A small folding stand holds a saxophone on wooden, tiled or carpeted floors. Its three feet are the sawn ends of square steel tubes, which would scratch and slide.

What the feet need:
- They fit a 14 mm square tube with 1.5 mm corner radii. At least 20 mm of the end is free.
- The tubes meet the floor at a slant, 52 degrees from upright for one and about 65 degrees for two, so the floor touches an edge of the first and a corner of the other two, never the face of the end.
- One foot may carry the whole 32 N for a moment.
- They stay on when the stand is carried, but can be replaced by hand.
- They must not slide or mark.

9,000 a year, three to a stand.

Grip without marks calls for a soft cap, pressed in natural rubber and pushed over the tube end. One shape serves all three feet.

The hole is 13.3 mm square, 0.7 mm under the tube, and covers 12.5 mm of it. Stretched rubber holds by friction and still pulls off by hand. A pressed rubber hole of this size varies by about 0.2 mm either way, and the tube by nearly as much. With a hole only 0.08 mm under the tube, many caps would be loose, the worst by some 0.3 mm. The 0.7 mm is a stretch of about 5%, and leaves some 0.3 mm of grip at the worst (0.7 - 0.2 - 0.2).

Because the floor meets an edge or a corner, these matter more than the face. The end is 1.5 mm thick and the walls 1.85 mm, and the outer edge of the end is rounded to 1.5 mm. The rubber is therefore at least as thick at the slant as on the end, and the same cap works at 52 and at 65 degrees. The outer corners have a 3 mm radius, which follows the tube's corners.

The open, straight shape comes off its core without any moving part in the mould.

CAD program (FreeCAD, mm):

```python
"""Foot cap."""

import FreeCAD as App
import Part
from FreeCAD import Vector

TUBE = 14
TUBE_CORNER = 1.5
CAP_L = 14
CAP_T = 1.5
GRIP = 0.7  # hole under tube; more than the spread of both


def rounded_block(width, top, radius):
    """Square block of length CAP_L below top, with rounded upright edges."""
    block = Part.makeBox(
        width, width, CAP_L, Vector(-width / 2, -width / 2, top - CAP_L)
    )
    upright = [e for e in block.Edges if e.BoundBox.ZLength > CAP_L / 2]
    return block.makeFillet(radius, upright)


def cap_form():
    form = rounded_block(TUBE + 2 * CAP_T, CAP_T, TUBE_CORNER + CAP_T)
    rim = [e for e in form.Edges if e.CenterOfMass.z > CAP_T - 0.001]
    return form.makeFillet(CAP_T, rim)


bore = rounded_block(TUBE - GRIP, 0, TUBE_CORNER)

result = cap_form().cut(bore)
Part.show(result)
```
